Two side plates hold a 90 mm rope pulley beside a sliding steel sleeve, 48 mm across and 128 mm long; this is the inner plate, needed 400 times a year. The pulley's 10 mm axle is the datum: the sleeve's axis lies 80 mm away, the sleeve's lower end 63 mm along it, and the plate's inner face 17 mm from the plane through sleeve axis and pulley. With angles taken from the outward line toward the lower end, a 4 mm pin on a separate swinging plate passes through at 20 mm radius and must move from 55° to 10° and stop there, while a fixed 4 mm pin for a return spring stands at the same radius at −95°; a round cover of 48 mm radius closes the outer face, and the plate bears 620 N from the axle in its own plane.

The load is light for steel: 620 N on a 10 mm axle in 4 mm plate presses with 15.5 MPa. So 4 mm S235, laser cut, is enough, and the shape follows the neighbours.

Round the axle the plate has the cover's 48 mm radius. Straight flanks run to a 124 mm root on the sleeve, 2 mm short of each end, which leaves room to finish the weld.

An arc slot, 4.6 mm wide, guides the swinging pin. It spans 47° between its end centres, so the pin gets its 45° with a little play and the slot's ends are the stops; no extra stop is needed. The spring pin's hole is cut small and reamed to 3.97 mm, 0.03 mm under size for a press fit, which a laser alone can't hold.

The axle hole is reamed in line with the other plate's after welding, because heat would pull them apart.

The part in CadQuery (millimetres):

```python
"""Cheek, the inner side plate. The origin lies on the axle, midway through the plate's thickness; x points away from the sleeve, y toward the sleeve's lower end. The slot limits the swinging plate's travel."""

from math import acos, atan2, cos, hypot, radians, sin, sqrt
import cadquery as cq

DOWEL_FIT = 0.03
SLEEVE_D = 48
SLEEVE_L = 128
CHEEK_T, CHEEK_IN, CHEEK_R, AXLE_AT, AXLE_UP = 4, 17, 48, 63, 80
AXLE_D = 10
FOLLOW = 45
PIN_R, PIN_SPREAD, PIN_ANGLE, DOWEL_D = 20, 150, -55, 4  # the pins that the springs bear on


def polar(radius, degrees):
    return radius * cos(radians(degrees)), radius * sin(radians(degrees))


def teardrop(radius, *corners):
    """A circle with straight flanks to two corners: seen from the circle, the first on the left, the second on the right."""
    turns = [atan2(y, x) + s * acos(radius / hypot(x, y)) for s, (x, y) in zip((1, -1), corners)]
    right, left = ((radius * cos(a), radius * sin(a)) for a in turns)
    return (
        cq.Workplane("XY")
        .moveTo(*corners[0])
        .lineTo(*right)
        .threePointArc((radius, 0), left)
        .lineTo(*corners[1])
        .close()
    )


root = sqrt((SLEEVE_D / 2) ** 2 - CHEEK_IN**2) - AXLE_UP

slot_end = -PIN_ANGLE + 1
slot_start = slot_end - FOLLOW - 2
slot_mid = (slot_start + slot_end) / 2
slot_in = PIN_R - (DOWEL_D + 0.6) / 2
slot_out = PIN_R + (DOWEL_D + 0.6) / 2

result = (
    teardrop(CHEEK_R, (root, AXLE_AT - SLEEVE_L + 2), (root, AXLE_AT - 2))
    .moveTo(*polar(slot_out, slot_start))
    .threePointArc(polar(slot_out, slot_mid), polar(slot_out, slot_end))
    .tangentArcPoint(polar(slot_in, slot_end), relative=False)
    .threePointArc(polar(slot_in, slot_mid), polar(slot_in, slot_start))
    .tangentArcPoint(polar(slot_out, slot_start), relative=False)
    .close()
    .moveTo(0, 0)
    .circle(AXLE_D / 2)
    .moveTo(*polar(PIN_R, -PIN_ANGLE - PIN_SPREAD))
    .circle((DOWEL_D - DOWEL_FIT) / 2)
    .extrude(CHEEK_T / 2, both=True)
)
```
